We need one part that holds either end of a small servo to a car's chassis plate. Datum: centre of the servo tab's hole, on the tab's underside. X runs along the servo, Y away from the plate, Z toward the steering arm; mm.

- Tab: 1.9 thick, y -6.75 to 6.75, hole 4.7 across, open outward by a 2.2 slot.
- Servo end wall: 3 from the datum, with rib crests 2.52 away at y -4 and 2.59 at y 4, just under the tab. They should wedge lightly against your part.
- Plate: face at y -6.75, on which the servo must be drawn down. A 2.6 thread-forming screw comes through it at z -6.9; a hole for a 2 mm locating pin is at z -2.4.

The part goes on from +Y and must stay on unscrewed. Load at one end: about 18 N off the plate and 16 N along X. Dry, dusty, with crashes. 200,000 a year.

Screw, pin and fitting direction all lie along Y, so I draw the mould that way and need no slide. PA6-GF30 takes the thread and the hook load.

The tab slides into a slot whose closed back meets the tab's rear edge. The screw ring ends 0.1 mm short of the plate, so the screw pulls the tab, and the servo with it, down. Behind the slot the back swells to 3 mm, and a 1.9 mm hook lies over the tab.

The body is 5.3 mm wide at the parting line. With draft, that squeezes the servo's ribs by about 0.04 mm.

A tongue 0.8 mm thick and about 7.5 mm long carries a 0.5 mm barb that clicks into the tab's hole. Fitting strains it by 1.5 x 0.8 x 0.5 / 7.5² = 1.1%. The screw has 6.6 mm of boss to bite in; pockets from behind core out the rest.

CAD program (FreeCAD, mm):

```python
"""Mounting block. Hooks over a tab from behind; the face with the pin looks at the car's chassis. Origin: under the tab's hole."""

import FreeCAD as App
import Part
from FreeCAD import Vector
from math import radians, sqrt, tan

DRAFT = 0.5
FIT = 0.1
NIP = 0.02
LEAD_IN = 0.3
CASE_W = 13.5
CORNER_R = 0.5
COVER_SEAM = 19.6
TAB_T = 1.9
TAB_HOLE_D = 4.7
BLOCK_W, BLOCK_Z, HOOK_T, HOOK_Y, BEAD_W, BEAD_H = 5.3, 6.7, 2, 3, 1, 0.2
BLOCK_HOLE_D, BLOCK_HOLE_Z, BLOCK_RING_D, BLOCK_RING_H = 2.2, 12.7, 4.7, 0.3  # takes a 2.6 thread-forming chassis screw
BLOCK_PIN_D, BLOCK_PIN_Z, BLOCK_PIN_L, BLOCK_NOSE = 2, 17.2, 1.9, 0.7
CLAMP = 0.1  # the ring stops this short of the chassis, so that its screw draws the case down on it
BLOCK_WALL, BLOCK_BOSS_H, BLOCK_BACK, HOOK_LAND, HOOK_MOUTH, HOOK_RIB_W = 1, 5.2, 3, 2.8, 0.7, 0.5
TONGUE_W, TONGUE_T, BARB_H, BARB_CREST, BARB_RAMP, BARB_ROOM = 1.5, 0.8, 0.5, 0.4, 2.2, 0.2


def lean(height):
    """How far a drafted wall leans in over that height."""
    return height * tan(radians(DRAFT))


BLOCK_FACE = CLAMP + BLOCK_RING_H - CASE_W / 2
BARB_TIP = TAB_HOLE_D / 2 - BARB_ROOM
SHUT_OFF = BLOCK_NOSE / (CASE_W / 2 - BLOCK_FACE)  # a slope of 3 degrees, on which the mould's halves close beside the tongue


def channel_z(y):
    """Height of the channel's floor, which rises from the block's nose to the back of its slot."""
    return (y - CASE_W / 2) * SHUT_OFF


def prism(points, half, x=0):
    """Solid with an outline of (y, z) points, reaching half its width to each side of x."""
    corners = [Vector(x - half, y, z) for y, z in points]
    return Part.Face(Part.makePolygon(corners + corners[:1])).extrude(Vector(2 * half, 0, 0))


def rectangle(y, width, z0, z1, radius, inset):
    """Upright rectangle at y, with rounded corners if it has a radius, drawn in by the inset."""
    x, z0, z1 = width / 2 - inset, z0 + inset, z1 - inset
    if not radius:
        return Part.makePolygon([Vector(-x, y, z0), Vector(x, y, z0), Vector(x, y, z1), Vector(-x, y, z1), Vector(-x, y, z0)])
    r = radius - inset
    c = r * (1 - sqrt(0.5))
    return Part.Wire([
        Part.LineSegment(Vector(-x + r, y, z0), Vector(x - r, y, z0)).toShape(),
        Part.Arc(Vector(x - r, y, z0), Vector(x - c, y, z0 + c), Vector(x, y, z0 + r)).toShape(),
        Part.LineSegment(Vector(x, y, z0 + r), Vector(x, y, z1 - r)).toShape(),
        Part.Arc(Vector(x, y, z1 - r), Vector(x - c, y, z1 - c), Vector(x - r, y, z1)).toShape(),
        Part.LineSegment(Vector(x - r, y, z1), Vector(-x + r, y, z1)).toShape(),
        Part.Arc(Vector(-x + r, y, z1), Vector(-x + c, y, z1 - c), Vector(-x, y, z1 - r)).toShape(),
        Part.LineSegment(Vector(-x, y, z1 - r), Vector(-x, y, z0 + r)).toShape(),
        Part.Arc(Vector(-x, y, z0 + r), Vector(-x + c, y, z0 + c), Vector(-x + r, y, z0)).toShape(),
    ])


def drafted(y0, y1, width, z0, z1, radius=0):
    """Block from y0 to y1, whose walls lean in on the way."""
    return Part.makeLoft([rectangle(y0, width, z0, z1, radius, 0),
                          rectangle(y1, width, z0, z1, radius, lean(abs(y1 - y0)))], True, True)


front, parting, back = BLOCK_FACE, CASE_W / 2, CASE_W / 2 + BLOCK_BACK
bottom, top, hole = BLOCK_Z - COVER_SEAM, TAB_T + HOOK_T, BLOCK_HOLE_Z - COVER_SEAM
land, root, bead, tip = parting - HOOK_LAND, front + BLOCK_WALL, parting + BEAD_W, BARB_TIP
low, high = hole - BLOCK_BOSS_H / 2, hole + BLOCK_BOSS_H / 2

# A springy tongue in the channel's floor, whose barb clicks into the tab's hole and keeps the block on until it is screwed down
under = -2 * TONGUE_T
rise = Vector(0, 0, 4 * TONGUE_T)
end = tip + BARB_ROOM  # the outlines run past the tip, which the round end then trims
round_end = Part.Face(Part.Wire([
    Part.Arc(Vector(tip, 0, under), Vector(0, tip, under), Vector(-tip, 0, under)).toShape(),
    Part.LineSegment(Vector(-tip, 0, under), Vector(-tip, 2 * root, under)).toShape(),
    Part.LineSegment(Vector(-tip, 2 * root, under), Vector(tip, 2 * root, under)).toShape(),
    Part.LineSegment(Vector(tip, 2 * root, under), Vector(tip, 0, under)).toShape(),
])).extrude(rise)
wide = TONGUE_W / 2 + lean(tip - root)
narrow = TONGUE_W / 2 - lean(end - tip)
plan = Part.Face(Part.makePolygon([
    Vector(-wide, root, under), Vector(wide, root, under), Vector(narrow, end, under),
    Vector(-narrow, end, under), Vector(-wide, root, under),
])).extrude(rise)
foot = tip - BARB_CREST - BARB_RAMP
tongue = prism([(root, channel_z(root) - TONGUE_T), (end, channel_z(end) - TONGUE_T), (end, BARB_H + (end - tip) * SHUT_OFF),
                (tip - BARB_CREST, BARB_H - BARB_CREST * SHUT_OFF), (foot, channel_z(foot)), (root, channel_z(root))], BLOCK_W)
tongue = tongue.common(plan).common(round_end)

block = drafted(parting, front, BLOCK_W, bottom, top, LEAD_IN)
block = block.fuse(drafted(parting, back, BLOCK_W, bottom, top + BEAD_H, LEAD_IN)).removeSplitter()

# Slot for the tab, with a nose and a mouth that lead it in
block = block.cut(prism([(front, -BLOCK_NOSE), (front + BLOCK_NOSE, -lean(land - front - BLOCK_NOSE)), (land, 0), (parting, 0),
                         (parting, TAB_T + FIT), (land, TAB_T + FIT), (HOOK_Y, TAB_T + HOOK_MOUTH), (HOOK_Y, top), (front, top)], BLOCK_W))
# Behind the bead the back swells into a buttress for the hook
swell = back - bead
block = block.cut(prism([(back, top + BEAD_H - swell), (back, top + BEAD_H), (bead, top + BEAD_H)], BLOCK_W))
block = block.cut(prism([(bead, bottom), (back, bottom), (back, high + swell), (bead, high)], BLOCK_W))

# A sloping channel leaves two rails for the tab to lie on
along = Vector(0, 1, SHUT_OFF).normalize()
normal = Vector(0, -SHUT_OFF, 1).normalize()
x0 = BLOCK_W / 2 - BLOCK_WALL
x1 = x0 + lean(CASE_W)
near = Vector(0, parting, 0)
far = near - along * CASE_W
channel = Part.Face(Part.makePolygon([
    far + Vector(-x1, 0, 0), far + Vector(x1, 0, 0), near + Vector(x0, 0, 0), near + Vector(-x0, 0, 0), far + Vector(-x1, 0, 0),
])).extrude(normal * BLOCK_NOSE)
block = block.cut(channel)

# Two ribs under the hook pinch the tab
for side in (-1, 1):
    rib = prism([(land + LEAD_IN, TAB_T - NIP), (parting, TAB_T - NIP), (parting, TAB_T + FIT), (land, TAB_T + FIT)],
                HOOK_RIB_W / 2, side * (BLOCK_W - BLOCK_WALL) / 2)
    block = block.fuse(rib)

# Locating pin, and the screw hole in its ring
pin = Part.makeCylinder(BLOCK_PIN_D / 2, BLOCK_PIN_L, Vector(0, front, BLOCK_PIN_Z - COVER_SEAM), Vector(0, -1, 0))
pin = pin.makeFillet(LEAD_IN, [e for e in pin.Edges if e.CenterOfMass.y < front - BLOCK_PIN_L + 0.01])
ring = Part.makeCylinder(BLOCK_RING_D / 2, BLOCK_RING_H, Vector(0, front, hole), Vector(0, -1, 0))
block = block.fuse(pin).fuse(ring).removeSplitter()
block = block.cut(Part.makeCone(BLOCK_HOLE_D / 2, BLOCK_HOLE_D / 2 - lean(CASE_W / 2), CASE_W / 2,
                                Vector(0, front - BLOCK_RING_H, hole), Vector(0, 1, 0)))

# Pockets core the block out from behind, round the boss of the screw; the upper one frees the tongue
for z0, z1 in ((bottom + BLOCK_WALL, low), (high, BARB_H + LEAD_IN)):
    block = block.cut(drafted(back, root, BLOCK_W - 2 * BLOCK_WALL, z0, z1, CORNER_R))
block = block.cut(drafted(back, 0, BLOCK_W - 2 * BLOCK_WALL, high - BLOCK_WALL - BLOCK_BOSS_H, high - BLOCK_WALL))

result = block.fuse(tongue).removeSplitter()
Part.show(result)
```
